Struts between the arms of a spraying aircraft carry its legs. Each strut spans two arms whose axes are 240 mm apart along the strut.

Distances are along the strut from the first arm's axis.

- End brackets: jaws 14.2 mm wide, open at the top, with their roots at 24.5 mm and 215.5 mm and the corners there rounded by 3.5 mm. One level M3 bolt in each, at 34 and 206 mm.
- Leg head: grips the strut from both sides with jaws 14.2 mm wide and two level M3 bolts, at 57 and 73 mm.
- Load: at most 190 N upward from the leg head in a 3 g landing. The legs' ties lower down take most of their spreading.
- Light, since it flies.
- Exposed to spray, mud and the hose.

Four struts go on each aircraft, and 400 aircraft are built a year.

All neighbours grip 14.2 mm jaws, so the strut is 14 mm square outside. The rest is how much metal to leave in it.

Between the end bolts the span is 172 mm, with the load 31 mm from one of them. The bending is 190 x 31 x 141 / 172 = 4.8 N m. A hollow section with an 8.4 mm square bore and a groove of 5 x 1.5 mm in each face has a modulus of about 310 mm³, so the stress is 16 MPa. What spreading the ties leave twists the strut on top of that, which a drop test must settle. The metal left in the corners is what resists bending, and the walls of 1.3 mm behind the grooves still bear the bolts.

That section is the same all along, so 6061-T6 is extruded, sawn to 184 mm and anodised. At 1,600 a year a simple die is worth having, where a mill could not reach through so long and narrow a bore.

The strut starts 28 mm from the arm's axis, 3.5 mm clear of the jaw's root, so that its square end misses the rounded corners there. Four 3.4 mm cross holes take the bolts.

CAD program (OpenSCAD, mm):

```openscad
// Brace.

$fn = 96;

M3_CLEAR = 3.4;
BRACE_APEX = 240;
BRACE_W = 14;
BRACE_GROOVE = [5, 1.5];
BRACE_BORE = 8.4;
BRACE_START = 28;
BRACE_BOLT = 34;
HEAD_AT = 65;
HEAD_BOLT = 8;

BRACE_HOLES = [BRACE_BOLT, HEAD_AT - HEAD_BOLT, HEAD_AT + HEAD_BOLT, BRACE_APEX - BRACE_BOLT];
BRACE_FILLET = 0.6;
eps = 0.01;


// Rounds the outer corners.
module round_outer(r) {
    offset(r = r) offset(delta = -r) children();
}


// Rounds the inner corners.
module round_inner(r) {
    offset(r = -r) offset(delta = r) children();
}


module brace_section() {
    difference() {
        round_outer(BRACE_FILLET)
            round_inner(BRACE_FILLET)
                difference() {
                    square(BRACE_W, center = true);
                    for (a = [0 : 90 : 270])
                        rotate(a)
                            translate([BRACE_W / 2, 0])
                                square([2 * BRACE_GROOVE[1], BRACE_GROOVE[0]], center = true);
                }
        round_outer(BRACE_FILLET)
            square(BRACE_BORE, center = true);
    }
}


module brace() {
    difference() {
        translate([BRACE_START, 0, 0])
            rotate([90, 0, 90])
                linear_extrude(height = BRACE_APEX - 2 * BRACE_START)
                    brace_section();
        for (x = BRACE_HOLES)
            translate([x, 0, 0])
                rotate([90, 0, 0])
                    cylinder(d = M3_CLEAR, h = BRACE_W + 2 * eps, center = true);
    }
}


brace();
```
